Two ball bearings, 17 x 40 x 12, carry a free-running wheel on a fixed 17 mm axle. Their outer rings sit against shoulders in the hub, 16 mm apart. One nut clamps the whole stack along the axle.
- The part stands between the two inner rings and passes the nut's force from one to the other.
- It must not load the balls sideways, nor touch the outer rings or the seals, which start at about 24 mm diameter.
- Clamping force: about 19 kN, from 60 N m on an M16 nut.
- It slides on by hand at assembly.
- Needed: 600 a year.

Length is what matters here. It is 16.1 ± 0.05 mm, and the hub's designer is asked to hold the shoulders to 16 ± 0.05 mm, so that the spacer is never the shorter of the two. A shorter spacer would squeeze the bearings against the shoulders, and one of just 16 mm leaves nothing for tolerance: with a spacer 0.05 mm short in a hub 0.05 mm long, the rings are drawn 0.1 mm together and the nut presses through the balls. The second bearing is pressed in by both rings at once, only until its inner ring meets the spacer; meanwhile the first stands with both its rings on a flat block, so that the press doesn't load its balls either. The second's outer ring may stop up to 0.2 mm off its shoulder, and the nut clamps the inner rings hard while the balls run without side load.

The outside is 23 mm, which stays on the inner rings and clear of the seals. The bore is 17.2 mm and slides over the axle. After the 0.5 mm chamfers, 120 mm² of each end face still bears, so 19 kN presses with about 158 MPa. Free-cutting steel stands that without hardening.

Turning from bar suits a plain ring, and facing both ends keeps them square, so the inner rings do not tilt. It is zinc-plated.

The model, in CadQuery:

```python
"""Hub spacer."""

import cadquery as cq

HUB_FLOOR = 12
HUB_BACK = -30
HUB_SPACER_OVER = 0.1  # longer than the hub's shoulders are apart, both within 0.05, so that the nut never presses through the balls
BEARINGS = {"6203": (17, 40, 12)}  # ISO 15

STUB_BORE, _, HUB_BEARING_W = BEARINGS["6203"]
HUB_BEARING_Z = (HUB_BACK, HUB_FLOOR - 2 - HUB_BEARING_W)
SPACERS = {  # bore, outside, length
    "hub": (STUB_BORE + 0.2, 23, HUB_BEARING_Z[1] - HUB_BACK - HUB_BEARING_W + HUB_SPACER_OVER)}


def sleeve(bore, d, length, edge=0.5):
    return (
        cq.Workplane("XY")
        .circle(d / 2)
        .circle(bore / 2)
        .extrude(length)
        .faces("<Z or >Z")
        .edges()
        .chamfer(edge)
    )


result = sleeve(*SPACERS["hub"])
```
